Loose MPO plugs need a guide that lines them up with a cleaner's nose, and the same piece protects the nose in store. The nose stands 11.3 mm out from a shoulder, measures 9.54 × 4.96 mm, and has a key 2.4 mm wide and 0.8 mm high from 3.3 to 9.0 mm. A plug made for openings of 9.6 × 5.1 mm, with a key under 2.5 mm wide, comes from the front. The guide must hold on the nose yet pull off by hand, and then park on a rail: a 5 × 1.2 mm plate on a web 2.3 mm thick that leaves a 1.9 mm gap. A hinged cover will be joined to the side opposite the key, close to the shoulder. Each of the 100,000 tools a year gets one.

The grip has to spring many times, and a hinged cover has to be joined on, so I choose polypropylene, which flexes well and welds to a cover of its own kind.

The cap is a sleeve 19.1 mm long and 11.7 × 7.8 mm outside. Two cores meet inside it where the socket is smallest, 9.64 × 5.1 mm, and the socket opens slightly toward both ends. The front has a flared mouth and a 2.6 mm keyway, so a plug enters one way up.

A slit in the key side does both holding jobs. It is 2.6 mm wide round the nose's key, but its throat is only 2.0 mm. The throat springs over the 2.4 mm key and catches behind it. On the rail it stays sprung on the 2.3 mm web, and the 1.75 mm wall fits the 1.9 mm gap.

On the opposite side, a small rib locates the cover's foot and gives an ultrasonic weld a place to start.

The model, in FreeCAD:

```python
"""Guide cap. x runs forward along the nose (TIP in the names below), whose shoulder is at x = 187; its key points to -y."""

import FreeCAD as App
import Part
from FreeCAD import Vector
from math import cos, radians, sin, tan

DRAFT = 0.6
PLAY = 0.1
PAST = 15  # the open rooms of hollow pieces run so far past their mouths
TIP_START = 187
KEY_W = 2.4
KEY_START = 190.3
KEY_END = 196
SOCKET_W, SOCKET_H = 9.64, 5.1
CAP_END, CAP_HALF, CAP_KEY_SIDE, CAP_HINGE_SIDE, SLIT_THROAT = 206.1, 5.85, -4.3, 3.5, 2
HINGE_HALF = 4.2
WELD_RIB = (188, 0.6)


def rise(run):
    return run * tan(radians(DRAFT))


def prism(points, direction):
    return Part.Face(Part.makePolygon(points + points[:1])).extrude(direction)


def section(x, wide, high, y=0, r=0):
    """A rectangle across x, with round corners if r is given."""
    signs = [(1, 1), (-1, 1), (-1, -1), (1, -1)]
    centres = [(y + i * (wide / 2 - r), j * (high / 2 - r)) for i, j in signs]
    if not r:
        points = [Vector(x, cy, cz) for cy, cz in centres]
        return Part.makePolygon(points + points[:1])
    arcs = [
        [
            Vector(x, cy + r * cos(radians(angle)), cz + r * sin(radians(angle)))
            for angle in (90 * n, 90 * n + 45, 90 * n + 90)
        ]
        for n, (cy, cz) in enumerate(centres)
    ]
    edges = []
    for n, arc in enumerate(arcs):
        edges.append(Part.Arc(*arc).toShape())
        edges.append(Part.LineSegment(arc[2], arcs[(n + 1) % 4][0]).toShape())
    return Part.Wire(edges)


def duct(x0, x1, wide, high, y=0, r=0):
    """A room along x that opens from x0 toward x1."""
    grow = rise(abs(x1 - x0))
    return Part.makeLoft(
        [
            section(x0, wide, high, y, r),
            section(x1, wide + 2 * grow, high + 2 * grow, y, r + grow if r else 0),
        ],
        True,
        True,
    )


def cap_rooms():
    """The socket from the rear, the socket and keyway from the front, and the slit whose throat catches behind the tip's key."""
    waist, key_y = KEY_END - KEY_W / 2, -SOCKET_H / 2 - 0.3
    rear = duct(waist, TIP_START - PAST, SOCKET_H, SOCKET_W, r=0.4)
    front = duct(waist, CAP_END + PAST, SOCKET_H, SOCKET_W, r=0.4).fuse(
        duct(waist, CAP_END + PAST, 1.1, KEY_W + 0.2, key_y)
    )
    mouth = Part.makeLoft(
        [
            section(x, SOCKET_H + flare, SOCKET_W + flare, r=0.4 + flare / 2)
            for x, flare in ((CAP_END - 0.8, 0), (CAP_END, 0.8), (CAP_END + PAST, 1.2))
        ],
        True,
        True,
    )
    y = -(SOCKET_H / 2 - 0.5)
    down = Vector(0, -(PAST + 5), 0)
    throat = prism(
        [
            Vector(x, y, z)
            for x, z in (
                (TIP_START - 0.2, -KEY_W / 2 - 0.2), (TIP_START + 1.2, -SLIT_THROAT / 2), (KEY_START + 1, -SLIT_THROAT / 2),
                (KEY_START + 1, SLIT_THROAT / 2), (TIP_START + 1.2, SLIT_THROAT / 2), (TIP_START - 0.2, KEY_W / 2 + 0.2),
            )
        ],
        down,
    )
    r = (KEY_W + 0.2) / 2
    x0, x1 = KEY_START - 0.1, KEY_END + 0.1
    a, b = Vector(x0 + r, y, -r), Vector(x1 - r, y, -r)
    c, d = Vector(x1 - r, y, r), Vector(x0 + r, y, r)
    slot = Part.Wire([
        Part.LineSegment(a, b).toShape(),
        Part.Arc(b, Vector(x1, y, 0), c).toShape(),
        Part.LineSegment(c, d).toShape(),
        Part.Arc(d, Vector(x0, y, 0), a).toShape(),
    ])
    slit = Part.Face(slot).extrude(down).fuse(throat)
    return rear, front.fuse(mouth).removeSplitter(), slit.removeSplitter()


def weld_rib():
    """Locates the cover's foot on the cap, and directs the weld"""
    x, high = WELD_RIB
    y = CAP_HINGE_SIDE - PLAY
    top = 0.5 - high / tan(radians(70))
    return prism(
        [
            Vector(x - 0.5, y, -HINGE_HALF),
            Vector(x + 0.5, y, -HINGE_HALF),
            Vector(x + top, y + high, -HINGE_HALF),
            Vector(x - top, y + high, -HINGE_HALF),
        ],
        Vector(0, 0, 2 * HINGE_HALF),
    )


# The wedges narrow along their own y, which is then turned up to z
inset = rise(CAP_HALF)
half = Part.makeWedge(
    TIP_START, 0, -CAP_HINGE_SIDE, -CAP_HINGE_SIDE + inset, TIP_START + inset,
    CAP_END, CAP_HALF, -CAP_KEY_SIDE, -CAP_KEY_SIDE - inset, CAP_END - inset,
)
part = half.fuse(half.mirror(Vector(0, 0, 0), Vector(0, 1, 0))).removeSplitter()
part.rotate(Vector(0, 0, 0), Vector(1, 0, 0), 90)
long_edges = [
    edge for edge in part.Edges
    if abs(abs(edge.CenterOfMass.z) - CAP_HALF) < 1e-4 and edge.BoundBox.XLength > 1
]
part = part.makeFillet(1.6, long_edges).fuse(weld_rib())
for room in cap_rooms():
    part = part.cut(room)

result = part.removeSplitter()
Part.show(result)
```
